The frame of a picking hand that hangs from an ISO 9409-1-31.5-4-M5 flange. From its axis and face, x forward, in mm: the cutter's 8 mm pivot is at x 120, stalks are cut at x 160, y 0. A steel cutting plate, which also steadies the pivot, lies 5 up on M4 screws at (112, −23) and (144, −17). Below it a jaw 9.4 thick, centred on the flange face, swings on the +y side against a 3 mm pad. A servo hangs below: 22 mm bush at (48, 10.3), M2.5 at x 37 and 59, y 18.3 and −21.7. M3 points: (81, ±7), (−34, ±7), two 7 either side of (99, −19) at 21°, and in side edges 60 apart at x −12 and 26, 4 down. A 5 mm stop pin is at (−24.5, 0). Cutting takes 160 N; fruit 0.5 kg; 30 a year.

Pivot, servo and fixed finger share the cutting force, so I keep them in one piece: 6061-T6 plate, milled and anodised, 214 mm long and 60 wide.

The base is 8 mm thick, with a 19.94 mm pilot, 2 mm high, for the flange. Toward the tip it becomes the fixed finger, 13 mm thick from 8 below to 5 above, so the cutting plate lies flat on it. The finger's face stands 2.3 mm back from the cutting line. With the 3 mm pad glued on, rubber stands 0.7 mm proud and meets the stalk before steel does.

The jaw needs the space round the pivot, so there the plate is milled down to a web of 3 mm, 0.3 below the jaw. That is thin for a pressed pivot pin. It is acceptable because the cutting plate holds the same pin close under the blade and takes the side force.

CAD program (OpenSCAD, mm):

```openscad
// Hand plate. It ends in the fixed finger, and in a web that carries the pivot.

$fn = 96;
eps = 0.01;

PITCH = 0.5;  // M3
CLEAR = 5.5;  // M5

function polar(r, angle) = [r * cos(angle), r * sin(angle)];
function circle_of(count, d, start = 0) =
    [for (k = [0 : count - 1]) polar(d / 2, start + 360 * k / count)];

SIDES = [-1, 1];
SERVO_SCREWS = [for (x = [8, -32], s = SIDES) [x, s * 11]];
WRIST_CIRCLE = 49;
WRIST_STOP = [-WRIST_CIRCLE / 2, 0];
PLATE_T = 8;
PLATE_HALF = 30;
PIVOT_X = 120;
FLANGE_CIRCLE = 31.5;
FLANGE_SCREWS = circle_of(4, FLANGE_CIRCLE, 45);
CUT_SWING = 45;
LEVER_R = 24;
CRANK_R = 15;
LINK_LENGTH = 72;
LEVER_ANGLE = 90 - CUT_SWING / 2;
LEVER_PIN = polar(LEVER_R, LEVER_ANGLE);
CRANK_SWING = 2 * asin(LEVER_PIN[0] / CRANK_R);
CRANK_PIN = polar(CRANK_R, 90 - CRANK_SWING / 2);
CRANK_AT = [PIVOT_X - LINK_LENGTH, LEVER_PIN[1] - CRANK_PIN[1]];
JAW_HALF = 5;
JAW_TIP = 52;
PAD_T = 3;
PAD_PROUD = 0.7;
PIVOT_D = 8;
ANVIL_SCREWS = [[-8, -23], [24, -17]];
HAND_BRACKET_SCREWS = [for (x = [81, -34], s = SIDES) [x, s * 7]];
GUARD_SENSOR_AT = [99, -19];  // its beam crosses the stalk just under the jaws
GUARD_SENSOR_ANGLE = 21;
GUARD_SENSOR_SCREWS = [for (s = SIDES) [s * 7, 0]];
CUP_SCREWS = [[-12, -4], [26, -4]];  // x, z on both flanks
CUP_STANDOFF = 4;

WEB_BACK = -25;
FINGER_BACK = -18;
FINGER_FACE = PAD_PROUD - PAD_T;
FINGER_FLANK = [[22, -PLATE_HALF, 5], [JAW_TIP, -12, 3]];

function xy(p) = [p[0], p[1]];
function unit(v) = v / norm(v);

// Arc of radius r that rounds corner p between its neighbours a and b.
function arc(a, p, b, r) =
    let (
        u = unit(a - p),
        v = unit(b - p),
        angle = acos(u * v),
        centre = p + unit(u + v) * r / sin(angle / 2),
        from = p + u * r / tan(angle / 2) - centre,
        first = atan2(from[1], from[0]),
        sweep = (cross(u, v) < 0 ? 1 : -1) * (180 - angle),
        steps = ceil($fn * abs(sweep) / 360)
    )
    [for (i = [0 : steps]) centre + polar(r, first + sweep * i / steps)];

// A polygon through corners [x, y], or [x, y, radius] where they are rounded.
module outline(points) {
    n = len(points);
    polygon([
        for (i = [0 : n - 1])
            let (p = points[i])
            each len(p) == 3
                ? arc(xy(points[(i + n - 1) % n]), xy(p), xy(points[(i + 1) % n]), p[2])
                : [p]
    ]);
}

module prism(points, start, end) {
    translate([PIVOT_X, 0, start])
        linear_extrude(end - start)
            outline(points);
}

// Holes right through the part.
module drill(points, d) {
    for (p = points)
        translate([p[0], p[1], -PLATE_T - eps])
            cylinder(d = d, h = PLATE_T + JAW_HALF + 2 * eps);
}

// Blind thread, with its core drilled three pitches deeper.
module tap(d, start, depth) {
    core = depth + 3 * PITCH;
    translate([0, 0, -depth])
        cylinder(d = d, h = depth - start + eps);
    translate([0, 0, -core])
        cylinder(d = d - PITCH, h = core - start + eps);
}

module lead_in(d, size = 0.5) {
    translate([0, 0, -size])
        cylinder(r1 = d / 2, r2 = d / 2 + size + eps, h = size + eps);
}

module body() {
    rim = concat(FINGER_FLANK, [[JAW_TIP, FINGER_FACE]]);
    back = -42 - PIVOT_X;
    difference() {
        union() {
            prism(concat(
                [[back, -PLATE_HALF, 15]],
                rim,
                [[14, FINGER_FACE, 7], [14, PLATE_HALF, 12], [back, PLATE_HALF, 15]]
            ), -PLATE_T, 0);
            prism(concat(
                [[FINGER_BACK, -PLATE_HALF]],
                rim,
                [[FINGER_BACK, FINGER_FACE]]
            ), -eps, JAW_HALF);
        }
        prism([
            [WEB_BACK, 40], [WEB_BACK, -13, 7], [11, -13, 8],
            [18, FINGER_FACE], [60, FINGER_FACE], [60, 40]
        ], -JAW_HALF, JAW_HALF + eps);
    }
    // pilot, ISO 9409-1-31.5-4-M5
    translate([0, 0, -eps])
        cylinder(d = 19.94, h = 2 + eps);
}

difference() {
    body();

    drill(FLANGE_SCREWS, CLEAR);
    drill(concat(circle_of(1, FLANGE_CIRCLE), [WRIST_STOP]), 5);
    drill([CRANK_AT], 22);
    translate(CRANK_AT)
        lead_in(22, 0.3);
    drill([[PIVOT_X, 0]], PIVOT_D);
    translate(CRANK_AT)
        rotate(90)
            drill(SERVO_SCREWS, 2.5);
    translate([PIVOT_X, 0])
        drill(ANVIL_SCREWS, 4);
    drill(HAND_BRACKET_SCREWS, 3);
    translate(GUARD_SENSOR_AT)
        rotate(GUARD_SENSOR_ANGLE)
            drill(GUARD_SENSOR_SCREWS, 3);
    for (s = SIDES, p = CUP_SCREWS)
        translate([p[0], s * (PLATE_HALF + CUP_STANDOFF), p[1]])
            rotate([-90 * s, 0, 0])
                tap(3, CUP_STANDOFF, 11);
}
```
